- Open end of the hydraulic cylinder that lowers a crane's leg. It joins the barrel to a removable gland and takes the rod-side oil port.
- Datum: barrel's end face, on the axis.
- Barrel: 76.2 mm outside, 64 mm bore, honed right through after this part is on.
- Gland: shoulder 72 mm from the datum; thread M72 × 2 from 4 to 22 mm below the shoulder; below it a 65.9 mm pilot down to 50 mm, with an O-ring at 39 to 43 mm; then a 50.7 mm nose down to the datum.
- Piston seal: 65.4 mm across when free. At full stroke the piston meets the gland's nose.
- Port: M14 × 1.5 for a DIN 158 taper stud, which seals in the thread; square to the axis, between datum and pilot.
- Loads: oil at 21 MPa on the rod side; 100 kN from the piston on the gland, when oil locked behind it at full stroke warms until its relief valve opens at 31 MPa.
- Outdoors. 600 a year.

It has to weld to the barrel, so it is S355 like its neighbour, bored and threaded from tube of 88.9 mm.

A socket 12 mm deep and 76.4 mm wide slips over the barrel and centres the head for welding. The throat is 64.4 mm, so the hone passes through it.

Beyond the throat the bore widens to a 66 mm chamber. The free piston seal is 65.4 mm, so it never touches the edge of the port, which opens there 11 mm from the datum. Cones lead the seal in and out at both ends, and the gland's O-ring seals in the same bore.

The piston's 100 kN passes from the thread to the weld at the socket's end. The thinnest ring is the socket: 1,620 mm², or 62 MPa. Round the chamber, 21 MPa gives 21 × 66/(2 × 11.4) = 61 MPa, which leaves room for the stress at the port. The oil also gets past the barrel's end into the socket, whose thinner wall takes at most 21 × 76.4/(2 × 6.25) = 128 MPa, well under the steel's 355 MPa.

The part in CadQuery (millimetres):

```python
"""Leg cylinder head."""

import math
import cadquery as cq

PORT = 14
LEG_RAM = dict(bore=64, tube=76.2, head=88.9, thread=72, port=PORT, ease=0.5)
RAM_HEAD = 72
HEAD_SOCKET = 12
CHAMBER = 2
GLAND_PITCH = 2


def turned(profile):
    """A piece revolved about z from (diameter, z) points."""
    return (
        cq.Workplane("XZ")
        .polyline([(d / 2, z) for d, z in profile])
        .close()
        .revolve(360, (0, 0, 0), (0, 1, 0))
    )


def head_port(ram):
    return 4 + ram["port"] / 2


ram = LEG_RAM

d, bore, thread, socket = ram["head"], ram["bore"], ram["thread"], ram["tube"] + 0.2
throat, chamber, relief, core = bore + 0.8 * ram["ease"], bore + CHAMBER, thread + 0.4, thread - GLAND_PITCH
cone = round((core - chamber) / 2 / math.tan(math.radians(20)))
profile = [
    (socket, -HEAD_SOCKET),
    (d, -HEAD_SOCKET),
    (d, RAM_HEAD),
    (thread, RAM_HEAD),
    (thread, RAM_HEAD - 22),
    (relief, RAM_HEAD - 22),
    (relief, RAM_HEAD - 26),
    (core, RAM_HEAD - 26),
    (chamber, RAM_HEAD - 26 - cone),
    (chamber, 3),
    (throat, 0.5),
    (throat, 0),
    (socket, 0),
]

port = cq.Workplane("XZ", origin=(0, 0, head_port(ram))).circle(ram["port"] / 2).extrude(d)

result = turned(profile).cut(port)
```
